A robot's air hose and signal plug meet a bag gripper at two bulkhead fittings, and this part holds them above the side of the gripper's frame. Taking the top edge of the frame's 100 mm high side tube as datum, the tube's flat outer face has four M5 threads, 33 either side of the middle at 14 and 44 below the edge, while hose and cable arrive from behind at 32 above it, 22 either side of the middle. Both fittings have an M20 × 1.5 thread 11 long and a hexagon up to 25 across flats; the air fitting and its hand valve stand 72 out from their seat and can be tugged with 100 N in any direction, and the yearly need is 40.

A flat plate does the whole job, so it is laser-cut from 6 mm 6061, then drilled and tapped in a jig. The fittings screw straight into the plate: 6 mm gives an M20 × 1.5 thread four turns, and no nuts have to be reached from behind.

The plate is 90 wide and 108 high, from 56 below the tube's edge to 52 above it, with 5 mm corners. That leaves 12 mm beyond the screws at the sides and bottom. The weakest section runs across the two threads, where 50 mm of width remains. A 100 N tug at the valve's end, 75 from the plate's middle, makes 7.5 N m; on 50 × 6² / 6 = 300 mm³ that is 25 MPa. The four screw holes are 5.5, which lets the plate settle on its threads.

The part in FreeCAD (millimetres):

```python
"""Inlet plate."""

import FreeCAD as App
import Part
from FreeCAD import Vector

CLEAR = {3: 3.4, 4: 4.5, 5: 5.5, 6: 6.6, 8: 9, 10: 11, 12: 13.5}  # clearance holes, ISO 273 medium
INLET_W = 90
INLET_T = 6
INLET_RISE = 32
INLET_TOP = 52
INLET_LOW = 56
INLET_R = 5
INLET_TAP = 20
INLET_PORTS = [(-22, INLET_RISE), (22, INLET_RISE)]  # air union and signal socket
INLET_HOLES = [(x, y) for x in (-33, 33) for y in (-14, -44)]


plate = Part.makeBox(INLET_W, INLET_TOP + INLET_LOW, INLET_T, Vector(-INLET_W / 2, -INLET_LOW, 0))
corners = [
    e for e in plate.Edges
    if abs(e.Vertexes[0].Z - e.Vertexes[-1].Z) > INLET_T / 2
]
plate = plate.makeFillet(INLET_R, corners)

holes = [
    Part.makeCylinder(INLET_TAP / 2, INLET_T + 2, Vector(x, y, -1))  # tapped M20 x 1.5
    for x, y in INLET_PORTS
]
holes += [
    Part.makeCylinder(CLEAR[5] / 2, INLET_T + 2, Vector(x, y, -1))
    for x, y in INLET_HOLES
]

result = plate.cut(holes)
Part.show(result)
```
